- Stops a shaft-mounted hoist gearmotor from turning with its shaft. Datum: the shaft axis and the gearbox's face.
- Gearbox face: eight M16 threads on a 260 mm circle, the first 22.5° from the line to the reaction point. The hollow shaft is 95 mm across.
- Reaction point: an elastic bush, 70 mm outside and 40 mm long, 200 mm from the axis, on a fixed 40 mm pin.
- Peak torque 4.9 kN m, in either direction, so 24.4 kN at the bush.
- Bolt heads of a bearing housing, within 105 mm of the axis, stand 27 mm from the gearbox's face.
- Indoors; 12 needed yearly.

A flat plate between gearbox and pin carries the torque in its own plane. I cut it by laser from 15 mm S355 and bore the bush's seat. The thickness leaves 12 mm to the housing's bolt heads.

The flange end is 290 mm wide, 15 mm beyond the bolt circle on each side, with eight clearance holes for M16. The torque puts 4.9 / 0.13 / 8 = 4.7 kN on each bolt, and the bush's force adds 24.4 / 8 = 3.1 kN, so none takes more than 7.8 kN. A 110 mm hole clears the hollow shaft.

From there the plate tapers to the eye. The bush presses sideways, where about 34 mm of steel stands beside its 70 mm bore; 20 mm is left at the tip. Bearing pressure is 24,400 / (70 × 15) = 23 MPa. Corners are rounded to 30 mm.

The part in build123d (millimetres):

```python
"""Hoist arm."""

from math import cos, pi, sin
from build123d import *

UP = (0, 0, 1)
CLEAR = {3: 3.2, 5: 5.5, 6: 6.6, 8: 9, 10: 11, 12: 13.5, 16: 17.5, 20: 22, 22: 22.5, 24: 26}
HOIST_CIRCLE = 260
HOIST_BOLTS = [(HOIST_CIRCLE / 2 * cos(pi * k / 8), HOIST_CIRCLE / 2 * sin(pi * k / 8)) for k in range(1, 16, 2)]
ARM_T = 15
ARM_LEVERS = (180, 200)
ARM_EYE = 55
BUSH = (40, 70, 40)


def through(d, points=((0, 0),)):
    with Locations(list(points)):
        Hole(d / 2)


def outline(points, radius=0, plane=Plane.XY):
    with BuildSketch(plane) as sketch:
        Polygon(*points, align=None)
        if radius:
            fillet(sketch.vertices(), radius)
    return sketch.sketch


def arm_plate(half, lever):
    edge = [(-half, half), (half - 25, half), (lever + ARM_EYE, ARM_EYE - 10)]
    extrude(outline([*((x, -y) for x, y in edge), *reversed(edge)], 30), ARM_T, UP)
    through(110)
    through(BUSH[1], [(lever, 0)])


with BuildPart() as p:
    arm_plate(HOIST_CIRCLE / 2 + 15, ARM_LEVERS[1])
    through(CLEAR[16], HOIST_BOLTS)

result = p.part
```
